In a toy clockwork, one gear takes the spring's power, turns the crank shaft and passes the rest on to the speed regulator. Design it; 50,000 a year, greased, up to about 2 turns a second.

Axial positions count from one plane, in mm. All teeth are module 0.4 at 20°.

- Driver: 48 teeth, profile shift -0.35, 11.2 away, from -0.35 to 2.1. The spring brings at most 23 N mm through it.
- Driven: a pinion of 8 teeth, shift +0.35, 7.6 away, from -0.35 to 4.4. Above it, on the same axis, a wheel of 5.46 radius fills 4.4 to 5.25.
- Regulator parts move close to the crank axis, up to 2.1. With all play taken up they can rise by 0.5.
- Shaft: 1.2 diameter, knurled 0.03 proud from 2.8 to 4.55, with a collar of 2.1 whose face is at 4.85.

The gear must not slip on its shaft.

The centre distances fix the teeth: 11.2/0.2 - 48 = 8 for the pinion, and 7.6/0.2 - 8 = 30 for the wheel. Both come in one acetal moulding, which runs quietly and needs no joint between them.

The pinion spans -0.35 to 2.8, so it covers the driver's whole width. At 23 N mm the tooth force is 23/9.6 = 2.4 N; on 2.45 mm of width that bends a tooth at roughly 8 MPa. Its profile is shifted by +0.35, as eight plain teeth would be undercut.

The wheel lies from 2.8 to 4, which leaves 0.7 mm over the regulator's parts, more than they can rise.

A hub of 3.6 mm goes on to the collar, which sets the axial position. Its radius of 1.8 mm clears the neighbouring wheel by 7.6 - 5.46 - 1.8 = 0.3 mm.

Only wheel and hub grip the knurl, in a 1.18 mm bore. In the pinion the bore opens to 1.22, so its thin wall isn't strained.

CAD program (build123d, mm):

```python
"""Crank gear. Only the thick wheel and hub grip the shaft; the thin pinion slips over it unstrained."""

import math
from build123d import *

LEAD = 0.3  # lead-in of the bore
CRANK_D = 1.2
END_PLAY = 0.15
GEAR_TIGHT = 0.02
CASE_X, WALL = 6.5, 1.1
PARTITION_X = -1.6
PARTITION_T = 1.1
GEAR_RIM_X, ROOM_X = PARTITION_X + PARTITION_T, CASE_X - WALL
MODULE, PRESSURE_ANGLE, SHIFT, TIP_CUT, BACKLASH = 0.4, 20, 0.35, 0.1, 0.06
PINION_TEETH = 8
CRANK_TEETH = 30
LAYER_A = (GEAR_RIM_X + END_PLAY, 2.1)
LAYER_B = (2.8, 4)  # the regulator's parts pass under its teeth with all end play taken up
LAYER_C = (4.4, ROOM_X - END_PLAY)
CRANK_HUB_D = 3.6
CRANK_COLLAR_L = 0.4
CRANK_COLLAR_X = LAYER_C[1] - CRANK_COLLAR_L
ON_BASE = (Align.CENTER, Align.CENTER, Align.MIN)


def polar(r, angle, centre=(0, 0)):
    return (centre[0] + r * math.cos(math.radians(angle)), centre[1] + r * math.sin(math.radians(angle)))


def bore(diameter, depth, flat=None):
    """A hole from z = 0 upward, with a lead-in at its mouth; a flat on +y makes it a D."""
    r = diameter / 2
    land = flat or r
    with BuildPart() as hole:
        Cylinder(r, depth, align=ON_BASE)
        if flat:
            split(bisect_by=Plane.XZ.offset(-flat))
        Cone(r + LEAD, land, r + LEAD - land, align=ON_BASE)
    return hole.part


def gear_outline(teeth, shift=0):
    """An involute spur gear with a tooth on +x; a pinion's tips are shortened to keep a land."""
    alpha = math.radians(PRESSURE_ANGLE)
    pitch_r = MODULE * teeth / 2
    base_r, root_r = pitch_r * math.cos(alpha), pitch_r + MODULE * (shift - 1.25)
    tip_r = pitch_r + MODULE * (1 + shift - TIP_CUT * (shift > 0))
    thickness = MODULE * (math.pi / 2 + 2 * shift * math.tan(alpha)) - BACKLASH

    def half_angle(r):
        roll = math.acos(min(base_r / r, 1))
        return math.degrees(thickness / (2 * pitch_r) + math.tan(alpha) - alpha - math.tan(roll) + roll)

    start_r = max(base_r, root_r)
    flank = (start_r, (start_r + tip_r) / 2, tip_r)
    with BuildSketch() as outline:
        with BuildLine():
            for k in range(teeth):
                middle = k * 360 / teeth
                for side in (-1, 1):
                    ThreePointArc([polar(r, middle + side * half_angle(r)) for r in flank])
                    if root_r < start_r:
                        Line([polar(r, middle + side * half_angle(r)) for r in (root_r, start_r)])
                CenterArc((0, 0), tip_r, middle - half_angle(tip_r), 2 * half_angle(tip_r))
                CenterArc((0, 0), root_r, middle + half_angle(root_r), 360 / teeth - 2 * half_angle(root_r))
        make_face()
    return outline.sketch


def disc_outline(diameter):
    with BuildSketch() as outline:
        Circle(diameter / 2)
    return outline.sketch


def stepped_blank(steps):
    """One moulding of (outline, from, to) steps along its axis."""
    with BuildPart() as blank:
        for outline, start, end in steps:
            extrude(Plane.XY.offset(start) * outline, amount=end - start, dir=(0, 0, 1))
    return blank.part


with BuildPart() as gear:
    add(stepped_blank([(gear_outline(PINION_TEETH, SHIFT), LAYER_A[0], LAYER_B[0]), (gear_outline(CRANK_TEETH, -SHIFT), *LAYER_B), (disc_outline(CRANK_HUB_D), LAYER_B[1], CRANK_COLLAR_X)]))
    with Locations((0, 0, CRANK_COLLAR_X)):
        add(bore(CRANK_D - GEAR_TIGHT, CASE_X), rotation=(180, 0, 0), mode=Mode.SUBTRACT)
    with Locations((0, 0, LAYER_A[0])):
        Cylinder((CRANK_D + GEAR_TIGHT) / 2, LAYER_B[0] - LAYER_A[0], align=ON_BASE, mode=Mode.SUBTRACT)

result = gear.part
```
